The pump of a robotic pool cleaner blows upward into a drum with a side duct to the right (0 degrees) and one to the left (180), and an open grid on top. A valve should choose the way by pump speed alone: right when slow, left in between, only upward when fast. Heights are from the top of the ring round the impeller. Angles run anticlockwise seen from above, and so does the water's swirl.
- Drum: 81 mm inside at the floor, 2 up, and 82 at the top; cover at 47. Each duct spans 27 degrees to either side.
- Post on the axis: 8 mm at −3.5, tapering to 7.1 at 38.
- Stop: a 140-degree notch, from 0 to 140 degrees, in a fixed hub 26 mm across, 22 inside, from 0 to 2.7.
- Torsion spring, 17 mm outside: its upper leg lies 8 mm left of the axis at 9.4 and, at rest, points to 270 degrees. It gives 0.035 N m at rest and 0.076 after 120 degrees.
- The rising water's swirl can give about 0.108 N m at full speed.
- Always wet. 30,000 a year.

Swirl torque grows with the square of speed. From 0.108 N m at full speed it matches the spring's 0.035 at about 57%, its middle value at 72%, and 0.076 at 84%. So the valve can be a sleeve that the water turns through 120 degrees.

Two windows, 60 degrees wide and 120 apart, give three states. At rest one faces the right duct. After 60 degrees the other faces the left one. After 120 both stand between the ducts, with about 3 degrees of overlap. The sleeve clears the drum by 0.4 mm; a little leakage is accepted in exchange for free turning.

Twelve straight vanes between hub and sleeve catch the swirl. A long tube rides on the post with 0.3 mm of play and ends 0.3 mm under the cover, which keeps it on. A lug 20 degrees wide in the notch sets the travel, and a slot in the hub takes the spring's leg.

Acetal slides wet without grease. Injection moulding forms it all without slides, since the windows run out at the top.

The part in CadQuery (millimetres):

```python
"""Diverter. A sleeve valve that the impeller's swirl turns against a spring. It opens the right outlet up to 57% of the pump's speed, the left one at 72%, and shuts both from 84%.

x points to the right duct, z up; the top of the ring round the impeller is at z = 190."""

import math
import cadquery as cq

DRAFT = 0.6
SHUT_OFF = 3  # the draft where steel shuts on steel
WALL = 3
THIN = 2.5
PLAY = 0.3  # on the diameter, in wet plain bearings
BAY_Z = 240
IMPELLER_HUB = 26
SHROUD_Z = (160, 190)
STRUT_Z = 184.5
DIVERTER_R, DIVERTER_Z, DIVERTER_WINDOW, DIVERTER_TURN, VANES = 40.1, (193, 205, 236.3), 60, 120, 12
CUP_Z = STRUT_Z + 2
POST_D = 8
TUBE_D = 13
TUBE_Z = BAY_Z - WALL - 0.3
STOP_LUG = 20
SPRING_WIRE = 1
SPRING_D = 16
SPRING_LEG = 11.5


def tan(angle):
    return math.tan(math.radians(angle))


def post(diameter, z0, z1, draft=DRAFT):
    """A boss, pin or bore that has its diameter at z0 and narrows toward z1."""
    height = abs(z1 - z0)
    cone = cq.Solid.makeCone(
        diameter / 2, diameter / 2 - height * tan(draft), height, cq.Vector(0, 0, z0), cq.Vector(0, 0, z1 - z0)
    )
    return cq.Workplane(obj=cone)


def wedge(apex):
    """The corners of a window's outline, with its point at x = apex."""
    half = (100 - apex) * tan(DIVERTER_WINDOW / 2)
    return [(apex, 0), (100, -half), (100, half)]


def leg_slot(x, z0, z1):
    """The slot in a hub's wall for a leg of the spring; it narrows toward z1."""
    width, depth = SPRING_WIRE + 0.1, SPRING_LEG - 4
    spread = 2 * (z1 - z0) * tan(DRAFT)
    return (
        cq.Workplane("XY", origin=(x, -4 - SPRING_LEG / 2, z0))
        .rect(width + spread, depth + spread)
        .workplane(offset=z1 - z0)
        .rect(width, depth)
        .loft(ruled=True)
    )


(low, sill, top), hub, r = DIVERTER_Z, IMPELLER_HUB / 2, DIVERTER_R

sleeve = post(2 * r, low, top, -DRAFT).cut(post(2 * (r - 2), low, top, -DRAFT))
window = (
    cq.Workplane("XY", origin=(0, 0, sill))
    .polyline(wedge((top - sill) * tan(SHUT_OFF) / math.sin(math.radians(DIVERTER_WINDOW / 2))))
    .close()
    .workplane(offset=top - sill)
    .polyline(wedge(0))
    .close()
    .loft(ruled=True)
)
sleeve = sleeve.cut(window).cut(window.rotate((0, 0, 0), (0, 0, 1), DIVERTER_TURN))

cup = post(2 * hub, low, sill, SHUT_OFF).cut(post(2 * hub - 4, low, sill - 2, SHUT_OFF))

vanes = (
    cq.Workplane("XY", origin=(0, 0, low))
    .polarArray((r + hub - 2) / 2, STOP_LUG / 2, 360, VANES)
    .rect(r - hub, 1.8)
    .extrude(sill - low, taper=DRAFT)
)

lug_z = SHROUD_Z[1] + 0.3
stop_lug = (
    cq.Workplane("XZ")
    .moveTo(hub - 1, (lug_z + low) / 2)
    .rect(2, low - lug_z)
    .revolve(STOP_LUG, (0, 0, 0), (0, 1, 0))
)

result = (
    sleeve.union(cup)
    .union(vanes)
    .union(post(TUBE_D, sill - 2, CUP_Z))
    .union(post(TUBE_D, sill - 2, TUBE_Z))
    .union(stop_lug)
    .cut(post(POST_D + PLAY, CUP_Z, BAY_Z))
    .cut(leg_slot(-SPRING_D / 2, low, sill - THIN))
)
```
